We need a carrier that joins a motor's wound stack to its fixed shaft and leads about 40 W of heat into it. z is from the stack's middle; angles are from the key.

- Shaft: 20.06 mm seat from z -17 to 5, then a 22 mm collar. The key is 6 wide, stands 2.5 out of the seat and runs from z -26 to 2, with round ends.
- Stack: bore 39, z -19 to 19, with a tab 4 wide reaching in to radius 18.3 at 0°. It must be stopped at z 19. An insulating ring of bore 41.2 lies on that face.
- Circuit board: rests at z 26, with M2.5 x 6 screws at radius 17.7, at 90, 180 and 270°. Its socket and plug hang down to z 20.4 at 225°; they are 13 wide and lie 11.65 to 14.85 out from the axis.
- Wiring: cores leave the shaft at 135°, between z 6.5 and 25.5, and need space round it there. Three 1.8 mm cores pass on to the far end on that side. Four splices, 4 x 10, stand at radius 14.9, at 33, 57, 213 and 315°.

Peak torque is 10 N m, at up to 105 °C. Quantity: 10,000 a year.

Torque, heat and wires all pass through the same ring, so it has a hub, four spokes and a rim, with open windows between them. That section is constant, which suits an extrusion in 6061-T6; the ends and seats are then turned and the keyway broached.

The hub wall is 2.8 mm, and the keyway is just as deep. It therefore lies under a 10 mm spoke, or it would open into a window. At 10 N m the key sees 1,000 N on 2.5 x 18 mm, or 22 MPa. The groove for the stack's tab is in line with it.

The rim is 38.92 mm across, which leaves a 0.04 mm glue film. A 40.8 mm flange from z 19 to 26 stops the stack and seats the board. The board's tapped holes use the other three spokes, where there is metal round them. A 30 mm recess down to z 5 gives the cores room, and the windows take splices, phase cores and the corners of the board's socket, which reach radius 16.2.

CAD program (build123d, mm):

```python
"""Stator carrier."""

from math import cos, radians, sin
from build123d import *

GLUE_LINE = 0.04
LEAD_IN = 0.5
SEAT_D = 20
COLLAR_Z = 5
KEY_W = 6
KEY_CLOCK = 225
KEYWAY_HUB = 2.8
STATOR_BORE = 39
STATOR_CLOCK = 90
SHEET, SHEETS = 0.5, 76  # with its bonding varnish
STACK_Z = SHEET * SHEETS / 2
TAB_W = 4
CARRIER_D = STATOR_BORE - 2 * GLUE_LINE
CARRIER_FLANGE_D, BOARD_Z = 40.8, 26
CARRIER_HUB_D, CARRIER_RIM_BORE, RECESS_D = 25.6, 34, 30
SPOKES, SPOKE_W, SPOKE_CORNER = 4, 10, 1.5
WINDOW_R = (CARRIER_HUB_D + CARRIER_RIM_BORE) / 4
TAB_GROOVE_W, TAB_GROOVE_R = TAB_W + 0.2, 18
BOARD_SCREW_R = 17.7
BOARD_SCREW_ANGLES = (-135, -45, 45)
BOARD_SCREW_D = 2.5
BOARD_TAP_DRILL = 2.05
BOARD_TAP_DEPTH, BOARD_DRILL_DEPTH = 6, 7.5


def polar(r, angle, z=0):
    return Vector(r * cos(radians(angle)), r * sin(radians(angle)), z)


def half_section(points, rounds=()):
    """A profile of (radius, z) points to revolve about Z; rounds: (index of a point, radius)."""
    with BuildSketch(Plane.XZ) as profile:
        with BuildLine():
            Polyline(*points, close=True)
        make_face()
        for index, radius in rounds:
            fillet(profile.vertices().sort_by_distance(points[index])[0], radius)
    return profile.sketch


def carrier_section(outside, bore):
    """The extruded section: hub, four spokes and rim, with the groove that clocks the laminations."""
    with BuildSketch() as windows:
        Circle(CARRIER_RIM_BORE / 2)
        Circle(CARRIER_HUB_D / 2, mode=Mode.SUBTRACT)
        with PolarLocations(WINDOW_R, SPOKES):
            Rectangle(SPOKE_W, SPOKE_W, mode=Mode.SUBTRACT)
        fillet(windows.vertices(), SPOKE_CORNER)
    with BuildSketch() as section:
        Circle(outside / 2)
        with Locations((TAB_GROOVE_R, 0)):
            RectangleRounded(outside / 2, TAB_GROOVE_W, 0.4, align=(Align.MIN, Align.CENTER), mode=Mode.SUBTRACT)
        Circle(bore / 2, mode=Mode.SUBTRACT)
        add(windows.sketch, mode=Mode.SUBTRACT)
    return section.sketch


def carrier_outside():
    seat, flange = CARRIER_D / 2, CARRIER_FLANGE_D / 2
    return [(seat - LEAD_IN, -STACK_Z), (seat, LEAD_IN - STACK_Z), (seat, STACK_Z), (flange, STACK_Z), (flange, BOARD_Z)]


def carrier_inside():
    """The recess that takes the leads, and the bore."""
    recess, bore = RECESS_D / 2, SEAT_D / 2
    return [(recess, BOARD_Z), (recess, COLLAR_Z), (bore + LEAD_IN, COLLAR_Z), (bore, COLLAR_Z - LEAD_IN), (bore, -STACK_Z)]


def carrier_holes():
    return [polar(BOARD_SCREW_R, STATOR_CLOCK - KEY_CLOCK + a, BOARD_Z) for a in BOARD_SCREW_ANGLES]


with BuildPart() as carrier:
    extrude(carrier_section(CARRIER_FLANGE_D + 1, SEAT_D - 1), BOARD_Z, both=True)
    revolve(half_section(carrier_outside() + carrier_inside()), Axis.Z, mode=Mode.INTERSECT)
    with BuildSketch():
        Rectangle(SEAT_D / 2 + KEYWAY_HUB, KEY_W + 0.02, align=(Align.MIN, Align.CENTER))
    extrude(amount=STACK_Z, both=True, mode=Mode.SUBTRACT)
    with Locations(*carrier_holes()):
        Hole(BOARD_SCREW_D / 2, BOARD_TAP_DEPTH)
        Hole(BOARD_TAP_DRILL / 2, BOARD_DRILL_DEPTH)

result = carrier.part
```
